- Two legs, a battery tray and a power plug meet at this part of a 2.1 kg table-top robot.
- Datum: midway between the hip roll axes; x right, y front, z up, in mm.
- Leg forks below: flat webs topping out at z 30, 28 wide about x ±32, from y −34.5 to 14.5; 3.4 holes at x ±32 ±5, y ±7.
- Battery tray above: two M3 studs point down at x ±9, y 5.
- Back plate's front face at y −17, chest plate's rear face at y 33; M3 holes at x ±28, z 40.
- Power plug, 8 wide, 10 long, 13 high: centred on x −53, mating face at y −34, looking forward; a groove for a 2.5 mm tie at y −40.5. It is plugged by hand along y.
- Leads and a strap pass left of x −34.5, above the floor.
- Load: 1.47 N m about y from either hip.
- 200 a year.

A channel does most of this: a floor on the leg forks and two upright flanges for the plates, bent from 1.5 mm aluminium 5052 after laser cutting. The flanges stand to z 45 and end at x −34.5, which leaves the left side free for leads and strap.

A stalled hip pulls on two rows of studs 10 mm apart: 1.47 / 0.010 = 147 N, or 74 N a stud. They are pressed into 3 mm holes from above, with flush heads, so that the tray can sit flat on the floor.

The plug needs a seat well behind the channel. I let the floor grow an arm 12 mm wide, which lies on the left fork's web, so only its last 11.5 mm overhang. The plugging force runs along the sheet, not across it. A slot and an edge notch take the plug's tie. A 2 mm relief parts the arm from the rear bend, which would otherwise tear into it.

The model, in FreeCAD:

```python
"""Pelvis. Channel that carries the battery tray, with studs for the hip forks; an arm lies on the left fork and seats the T plug"""

import math

import FreeCAD as App
import Part
from FreeCAD import Vector

T = 1.5
M3_CLEAR = 3.4
CLINCH_HOLE, STUD_HOLE = 4.2, 3.0  # self-clinching nuts and studs
HIP_X = 32
LEG_FORK_H = 30
STUD_X = 5
HIP_STUD_Y = (-7, 7)
CHEST_TOP = 130.5
CORE_REAR, CORE_FRONT, CORE_X, CORE_FLANGE = -17, 33, 44, 15
CORE_SCREW_X, BACK_X = 28, 34.5
CORE_SCREW_Z = (LEG_FORK_H + 10, CHEST_TOP - 10)
LOOM_SLOT = (2, 3.6)
BATTERY_Y = 5
TRAY_STUD_X = 9
POWER_PLUG = (8, 10, 13)
POWER_PLUG_AT = (-53, -34)
PLUG_GROOVE = (3, 0.5)
PLUG_TIE_Y = -40.5
SEAT_X, SEAT_Y, SEAT_ROOT, RELIEF = (-58, -48.5), (-46, -34.5), (-10, 0), 2  # the arm that carries the power plug, and its relief
Y = Vector(0, 1, 0)
Z = Vector(0, 0, 1)
CORE_SCREWS = [(a * CORE_SCREW_X, z) for z in CORE_SCREW_Z for a in (1, -1)]
HIP_STUDS = [(a * STUD_X, y) for a in (1, -1) for y in HIP_STUD_Y]
TRAY_STUDS = [(a * TRAY_STUD_X, BATTERY_Y) for a in (1, -1)]


def at_y(y):
    """Placement that stands a flat sheet up, with coordinates (x, z); its thickness runs towards -y."""
    return App.Placement(Vector(0, y, 0), App.Rotation(Vector(1, 0, 0), 90))


def outline(*corners):
    """A face through corners (u, v), or (u, v, radius) where it is rounded."""
    points = [Vector(c[0], c[1], 0) for c in corners]
    edges, ends = [], []
    for i, c in enumerate(corners):
        p = points[i]
        if len(c) > 2:
            r = c[2]
            back = (points[i - 1] - p).normalize()
            ahead = (points[(i + 1) % len(points)] - p).normalize()
            half = back.getAngle(ahead) / 2
            start = p + back * (r / math.tan(half))
            end = p + ahead * (r / math.tan(half))
            middle = p + (back + ahead).normalize() * (r / math.sin(half) - r)
            ends.append((start, end, Part.Arc(start, middle, end).toShape()))
        else:
            ends.append((p, p, None))
    for i, (start, end, arc) in enumerate(ends):
        edges.append(Part.LineSegment(ends[i - 1][1], start).toShape())
        if arc:
            edges.append(arc)
    return Part.Face(Part.Wire(edges))


def panel(u0, u1, v0, v1, r0=0, r1=0):
    """A rectangle; r0 rounds the corners at v0, r1 those at v1."""
    return outline(*[c if c[2] else c[:2] for c in ((u0, v0, r0), (u1, v0, r0), (u1, v1, r1), (u0, v1, r1))])


def holes(d, places):
    return [Part.makeCylinder(d / 2, 3 * T, Vector(u, v, -T)) for u, v in places]


def bend(corner, leg_a, leg_b, length, t=T):
    """A right-angled bend. corner is the middle of the line where the inner faces would meet, and the legs leave it."""
    axis = leg_a.cross(leg_b)
    centre = corner + (leg_a + leg_b) * t - axis * (length / 2)
    diagonal = (leg_a + leg_b).normalize()
    a1, b1 = centre - leg_a * (2 * t), centre - leg_b * (2 * t)
    a0, b0 = centre - leg_a * t, centre - leg_b * t
    quarter = Part.Wire([
        Part.Arc(a1, centre - diagonal * (2 * t), b1).toShape(),
        Part.LineSegment(b1, b0).toShape(),
        Part.Arc(b0, centre - diagonal * t, a0).toShape(),
        Part.LineSegment(a0, a1).toShape(),
    ])
    return Part.Face(quarter).extrude(axis * length)


floor, rear, front = LEG_FORK_H + T, CORE_REAR + 2 * T, CORE_FRONT - 2 * T
(outer, neck), (tip, shoulder), inner = SEAT_X, SEAT_Y, -BACK_X - RELIEF

base = outline((CORE_X, rear), (CORE_X, front), (-CORE_X, front), (-CORE_X, SEAT_ROOT[1], 5), (neck, SEAT_ROOT[0], 5), (neck, shoulder, 1.5),
               (outer, shoulder, 2), (outer, tip, 2), (inner, tip, 2), (inner, rear + RELIEF, 0.5), (-BACK_X, rear + RELIEF, 0.5), (-BACK_X, rear)).extrude(Z * T)
cuts = []
for s in (1, -1):  # a slot and a notch for the plug's tie
    x = POWER_PLUG_AT[0] + s * (POWER_PLUG[0] - 2 * PLUG_GROOVE[1] + LOOM_SLOT[0]) / 2
    cuts.append(Part.makeBox(LOOM_SLOT[0], LOOM_SLOT[1], 3 * T, Vector(x - LOOM_SLOT[0] / 2, PLUG_TIE_Y - LOOM_SLOT[1] / 2, -T)))
cuts += holes(STUD_HOLE, [(s * HIP_X + x, y) for s in (1, -1) for x, y in HIP_STUDS])
cuts += holes(M3_CLEAR, TRAY_STUDS)
part = base.cut(cuts).translated(Z * LEG_FORK_H)

for y, e in ((CORE_REAR + T, -1), (CORE_FRONT - T, 1)):  # on the left the flanges leave room for the supply leads and the strap
    corner = bend(Vector((CORE_X - BACK_X) / 2, y, floor), Y * -e, Z, CORE_X + BACK_X)
    flange = panel(-BACK_X, CORE_X, floor + T, LEG_FORK_H + CORE_FLANGE, r1=2).extrude(Z * T)
    flange = flange.cut(holes(CLINCH_HOLE, CORE_SCREWS[:2]))
    flange = flange.transformed(at_y(max(y, y + e * T)).toMatrix())
    part = part.fuse([corner, flange])

result = part.removeSplitter()
Part.show(result)
```
